Each plug-in wing of a 5 kg model aircraft slides onto a joiner tube inside a glass-fibre sleeve, and this part bonds the sleeve to the flat plywood spar web behind it. The sleeve is 21.5 mm in diameter with its axis 13.25 mm ahead of the web's front face and level with the web's mid-height; the two run side by side for 303 mm from the wing root, crossed by eight ribs that must be notched for whatever is put here. In a 4 g pull-out 45 N m passes from joiner to wing over that length, roughly a vertical couple of 150 N at each end; 600 are needed a year.

Between a round sleeve and a flat web there is only a line of near contact, 2.5 mm apart, which glue alone would bridge badly. A strip with one flat face and one hollow face turns it into two proper glue surfaces. The hollow has a radius of 10.8 mm, leaving 0.05 mm for glue round the sleeve.

I make it 10 mm high. If the last 50 mm at one end carried the whole 150 N, the glue on the web would see 150 / (10 x 50) = 0.3 MPa, so more height gains nothing and would cut deeper into all eight ribs. The strip is then 2.45 mm thick in the middle and 3.7 mm at its edges.

It runs the full 303 mm in one piece. The section is constant, so it is profiled as cedar strip and sawn to length. Cedar is light and glues well, and the stress asks for nothing stronger. With both ends square and the section symmetrical, one piece serves either wing.

CAD program (build123d, mm):

```python
"""Sleeve bed. Hollowed to the sleeve, it bonds this to the web over its whole length.
X runs aft from the wing's leading edge, Y outboard from its root, Z up from its flat underside; the sleeve's axis is at X 77, Z 18."""

from build123d import *

RIB = 2
THIN_PLY = 1.5
GLUE = 0.1  # play of a glued tube
ROOT_Y = 74
SPAR_U = 91
SLEEVE_D = 21.5
JOINER_U = 77
JOINER_W = 18
BED_H = 10
INNER_RIBS = (111, 184, 221, 375)


def window(x0, x1, y0, y1, radius=0):
    """A rectangle between two corners."""
    with BuildSketch() as sketch:
        with Locations(((x0 + x1) / 2, (y0 + y1) / 2)):
            RectangleRounded(abs(x1 - x0), abs(y1 - y0), radius) if radius else Rectangle(abs(x1 - x0), abs(y1 - y0))
    return sketch.sketch


def round_hole(u, w, d):
    with BuildSketch() as sketch:
        with Locations((u, w)):
            Circle(d / 2)
    return sketch.sketch


WEB_U = SPAR_U - THIN_PLY / 2
SLEEVE_END = INNER_RIBS[-1] + RIB


def bed_section():
    with BuildSketch() as sketch:
        add(window(JOINER_U, WEB_U, JOINER_W - BED_H / 2, JOINER_W + BED_H / 2))
        add(sleeve_hole(), mode=Mode.SUBTRACT)
    return sketch.sketch


def sleeve_hole():
    return round_hole(JOINER_U, JOINER_W, SLEEVE_D + GLUE)


section = bed_section()
length = SLEEVE_END - ROOT_Y
start = 0

with BuildPart() as piece:
    with BuildSketch(Plane.XZ.offset(-start)):
        add(section)
    extrude(amount=-length)

result = piece.part
```
